We need the front cover of a classroom robot car, over its two front motors; 2,000 a year. Measure in mm from the floor below the car's middle, nose toward -y. The cover stands on a tray rim at z 34 ahead of y -103.6, falling to z 22 behind y -96; the tray's half width grows from 49 at the nose, y -114.8, to 58.5 at y -104.6 and 62.4 at y -45. There it meets the deck cover, 65.8 high and 2.5 thick, which is fitted later. Screws of 2.9 mm come up through tray towers with seats at (±19, -94, 55). Wheel couplings, 11 across and already in place, pass out at y -75, z 30, and the wheels' inner faces are at x ±64.6. Motor wires run under the top, up to z 58.9. A student's hand may press down with 100 N at (0, -61).

The hand load falls near the rear edge, where there are no screws, so that edge decides the shape. Three ribs cross the car at y -50, -56 and -62 and carry the load to the flanks. They reach down to z 60.5, which leaves 1.6 mm over the wires, and are 1.2 mm thick at the root against a 2 mm wall, to limit sink marks on the visible face. I estimate 23 MPa in them, to be tested.

It is moulded in ABS and pulled straight up. The coupling openings are therefore notches, 15 mm wide and open at the bottom, which also lets the cover drop over couplings already fitted. Two 6 mm bosses hang down to the tower seats. At the rear, three hooks reach 3.5 mm under the deck cover, which holds them down in place of more screws. The rear edge leans 3.5 degrees, so that the deck cover overlaps it.

The model, in CadQuery:

```python
"""Nose shell."""

import math
import cadquery as cq

WALL, RIB, DECK_T = 2, 1.2, 2.5  # the deck, which carries the head, is thicker
DRAFT = 1
LEAN = math.tan(math.radians(DRAFT))
SHUT_OFF = math.tan(math.radians(3.5))  # the lean of edges where a mould's halves meet
PLAY = 0.2
EDGE_R, BLEND_R = 1, 1.6
WHEEL_R = 30
WHEELBASE = 150
TRACK = 153.6
NOSE_Y, FRONT_SEAM_Y, REAR_SEAM_Y, TAIL_Y = -114.8, -45, 46, 118
SILL_Z = 21
CHIN_Z = 33
NOSE_X = 57.8
WAIST_X = 62.4
TAIL_X = 58.4
TAIL_SILL_Y = 110
LAND = 1  # the tray's rim lies this far above its creases
SKIRT_Z, OVERRUN = 10, 6  # the outer forms run on past the tray's rim and past the seams
BROW = (49, NOSE_Y + 0.5, 63)
HOOD_FRONT, HOOD_REAR = (49.5, -102.3, 70.2), (55.6, -61.4, 72.8)
CHEEK_Y, CHEEK_Z = -104.6, 60.5
JOWL_Y = -97
DECK_FRONT, CREASE_FRONT, FLANK_FRONT_Z = (52, 65.8), (60, 57.8), 49
AXLE_NOTCH_R = 7.5
TOWER_Z = 52
NOSE_TOWER_Z = 55
BOSS_R = 3
PILOT_D = 2.35
PIN_DRAFT = 0.6
PIN_LEAN = math.tan(math.radians(PIN_DRAFT))


def pairs(*spots):
    return [(side * x, y) for x, y in spots for side in (1, -1)]


NOSE_SCREWS = pairs((19, -94))
NOSE_HOOKS = (-30, 0, 30)
HOOK_L = 3.5
HOOD_RIB_YS, HOOD_RIB_Z = (-50, -56, -62), 60.5  # under the hood's rear slope, above the motors' leads


def facet(a, b, c, inside):
    """The plane through three corners, looking away from a point inside."""
    a, b, c = cq.Vector(a), cq.Vector(b), cq.Vector(c)
    normal = (b - a).cross(c - a).normalized()
    return cq.Plane(a, normal=normal if normal.dot(a - cq.Vector(inside)) > 0 else normal * -1)


def across(a, b, inside):
    """The facet that runs across the car through two (y, z) corners."""
    return facet((0, *a), (1, *a), (0, *b), inside)


def both(plane):
    """A facet and its twin on the other side."""
    o, n = plane.origin, plane.zDir
    return [plane, cq.Plane((-o.x, o.y, o.z), normal=(-n.x, n.y, n.z))]


def trim(body, facets, inset=0):
    far = 300
    for plane in facets:
        body = body.cut(cq.Workplane(plane).workplane(offset=-inset).rect(2 * far, 2 * far).extrude(far))
    return body


def between(a, b, share):
    return tuple(u + (v - u) * share for u, v in zip(a, b))


def posts(spots, radius, tip, root):
    """Drafted round posts or cores, of that radius at the height tip, growing toward root."""
    height = abs(root - tip)
    big = radius + height * PIN_LEAN
    ends = (big, radius) if tip > root else (radius, big)
    cone = cq.Solid.makeCone(*ends, height)
    made = [cone.moved(cq.Location(cq.Vector(x, y, min(tip, root)))) for x, y in spots]
    return cq.Workplane(obj=cq.Compound.makeCompound(made))


def pilots(spots, d, mouth, end):
    """Cored holes for thread-forming screws and inserts, d wide at the mouth."""
    return posts(spots, d / 2 - abs(end - mouth) * PIN_LEAN, end, mouth)


def blocks(spots, size, tip, root, draft=DRAFT):
    """Drafted ribs, pads or pockets, of that size at the height tip, growing toward root."""
    grow = abs(root - tip) * math.tan(math.radians(draft))
    made = [
        cq.Workplane("XY", origin=(x, y, tip))
        .rect(*size)
        .workplane(offset=root - tip)
        .rect(size[0] + 2 * grow, size[1] + 2 * grow)
        .loft(ruled=True)
        .val()
        for x, y in spots
    ]
    return cq.Workplane(obj=cq.Compound.makeCompound(made))


def side_x(y):
    """Half width at the sill."""
    if y <= FRONT_SEAM_Y:
        return WAIST_X + (NOSE_X - WAIST_X) * (FRONT_SEAM_Y - y) / (FRONT_SEAM_Y - NOSE_Y)
    return WAIST_X + (TAIL_X - WAIST_X) * max(y - REAR_SEAM_Y, 0) / (TAIL_Y - REAR_SEAM_Y)


def on_side(x, z):
    """The point at height z of a drafted side that is x wide at the sill."""
    return x - LEAN * (z - SILL_Z), z


def section(y, corners, radii, inset):
    """A cross-section of the body from its left corners, top down: moved in by inset, rounded and mirrored."""
    run = [cq.Vector(0, corners[0][1]), *[cq.Vector(*corner) for corner in corners]]
    normals = [cq.Vector((b - a).y, -(b - a).x).normalized() for a, b in zip(run, run[1:])]
    moved = [p + (m + n) * (inset / (1 + m.dot(n))) for p, m, n in zip(run[1:], normals, normals[1:])]
    moved.append(run[-1] - cq.Vector(inset, 0))
    points = [cq.Vector(-p.x, y, p.y) for p in moved] + [cq.Vector(p.x, y, p.y) for p in moved[::-1]]
    face = cq.Face.makeFromWires(cq.Wire.makePolygon(points, close=True))
    for p, radius in zip(moved, radii if not inset else ()):
        face = face.fillet2D(radius, [v for v in face.Vertices() if abs(abs(v.X) - p.x) + abs(v.Z - p.y) < 1e-4])
    return face.outerWire()


def run_on(a, b):
    """The row OVERRUN beyond row b, on the lines from row a; a row is (y, corners)."""
    share = 1 + OVERRUN / abs(b[0] - a[0])
    return a[0] + (b[0] - a[0]) * share, [between(p, q, share) for p, q in zip(a[1], b[1])]


WAIST_ROW = [CREASE_FRONT, on_side(WAIST_X, FLANK_FRONT_Z), on_side(WAIST_X, SKIRT_Z)]


def on_face(e):
    return e.BoundingBox().ymin < BROW[1] + 0.1 and e.positionAt(0.5).z > SILL_Z


def on_cheek(e):
    middle = e.positionAt(0.5)
    return abs(middle.y - CHEEK_Y) < 0.5 and abs(middle.x) > BROW[0] and SILL_Z < middle.z < CHEEK_Z - 5


def nose_form(inset=0):
    inside = (0, -80, 40)
    hood = [between(HOOD_FRONT, HOOD_REAR, (y - HOOD_FRONT[1]) / (HOOD_REAR[1] - HOOD_FRONT[1]))[::2] for y in (NOSE_Y, FRONT_SEAM_Y)]
    first = (NOSE_Y, [hood[0], (NOSE_X - 0.9, CHEEK_Z + 0.5), on_side(NOSE_X, CHEEK_Z - 4), on_side(NOSE_X, SKIRT_Z)])
    last = (FRONT_SEAM_Y, [hood[1], *WAIST_ROW])
    sections = [section(*row, (EDGE_R, 2), inset) for row in (run_on(last, first), run_on(first, last))]
    cheek = (on_side(side_x(CHEEK_Y), CHEEK_Z)[0], CHEEK_Y, CHEEK_Z)
    deck, crease = (DECK_FRONT[0], FRONT_SEAM_Y, DECK_FRONT[1]), (CREASE_FRONT[0], FRONT_SEAM_Y, CREASE_FRONT[1] + 1.5)
    facets = [across(BROW[1:], (NOSE_Y, CHIN_Z), inside), across(BROW[1:], HOOD_FRONT[1:], inside), across(HOOD_REAR[1:], deck[1:], inside),
              *both(facet(BROW, (BROW[0], NOSE_Y, CHIN_Z), cheek, inside)), *both(facet(BROW, HOOD_FRONT, cheek, inside)),
              *both(facet(HOOD_REAR, deck, crease, inside))]
    form = trim(cq.Workplane(obj=cq.Solid.makeLoft(sections, True)), facets, inset)
    if not inset:  # blends round the face, and down the cheeks
        form = form.edges().filter(on_face).fillet(BLEND_R)
        form = form.edges().filter(on_cheek).fillet(BLEND_R)
    return form


def below(*line):
    """All that lies below a line of (y, z) corners, right across the car."""
    far = 200
    corners = [(-far, line[0][1]), (-far, -40), (far, -40), (far, line[-1][1]), *line[::-1]]
    return cq.Workplane("YZ").polyline(corners).close().extrude(far, both=True)


def under_rim(lift=0):
    """Below the tray's rim, which drops from the chins to the sills."""
    high, low = CHIN_Z + LAND + lift, SILL_Z + LAND + lift
    return below((CHEEK_Y + LAND + lift, high), (JOWL_Y + LAND + lift, low), (TAIL_SILL_Y - 3 - lift, low), (TAIL_Y - 3 - lift, high))


def seam(y, way):
    """The plane of a seam, looking toward the deck shell (way 1) or away from it (way -1); the deck shell overhangs."""
    out = math.copysign(1, y)
    return cq.Plane((0, y, TOWER_Z), normal=(0, -out * way, SHUT_OFF * way))


def add_bosses(shell, spots, seat, within, room):
    """Bosses that hang from a shell down to the towers, cored up to the wall."""
    shell = shell.union(posts(spots, BOSS_R, seat, seat + 25).intersect(within))
    return shell.cut(pilots(spots, PILOT_D, seat, seat + 25).intersect(room))


def axle_notches(y):
    """Openings for the couplings, open toward the tray."""
    return (
        cq.Workplane("YZ", origin=(0, y, WHEEL_R))
        .circle(AXLE_NOTCH_R)
        .extrude(TRACK, both=True)
        .polyline([(AXLE_NOTCH_R - 0.01, 0.4), (0.01 - AXLE_NOTCH_R, 0.4), (-AXLE_NOTCH_R - 1, -20), (AXLE_NOTCH_R + 1, -20)])
        .close()
        .extrude(TRACK, both=True)
    )


def hooks(xs, y, top):
    """Ribs that reach past a seam, under the deck shell."""
    out = math.copysign(1, y)
    return blocks([(x, y + out * (4 - HOOK_L) / 2) for x in xs], (RIB + 0.2, 4 + HOOK_L), top - 3, top), blocks([(x, y + out * 3.5) for x in xs], (RIB + 0.2, 8), top - 3, top + 12)


NOSE_HOOK_Z = DECK_FRONT[1] - DECK_T - 0.7


def hood_ribs():
    """Ribs across the car carry the hood's open rear edge to the flanks."""
    top = HOOD_REAR[2]
    tip = RIB - 2 * (top - WALL - HOOD_RIB_Z) * PIN_LEAN
    return blocks([(0, y) for y in HOOD_RIB_YS], (2 * WAIST_X, tip), HOOD_RIB_Z, top, draft=PIN_DRAFT)


def make_nose_shell():
    toes, roots = hooks(NOSE_HOOKS, FRONT_SEAM_Y, NOSE_HOOK_Z)
    within, room = nose_form(WALL / 2), nose_form(WALL)
    shell = nose_form().cut(room).cut(under_rim(PLAY)).cut(axle_notches(-WHEELBASE / 2))
    shell = shell.union(roots.intersect(within))
    shell = shell.union(hood_ribs().intersect(within))
    shell = trim(shell, [seam(FRONT_SEAM_Y, 1)], PLAY / 2)
    shell = shell.union(toes)
    return add_bosses(shell, NOSE_SCREWS, NOSE_TOWER_Z, within, room)


result = make_nose_shell()
```
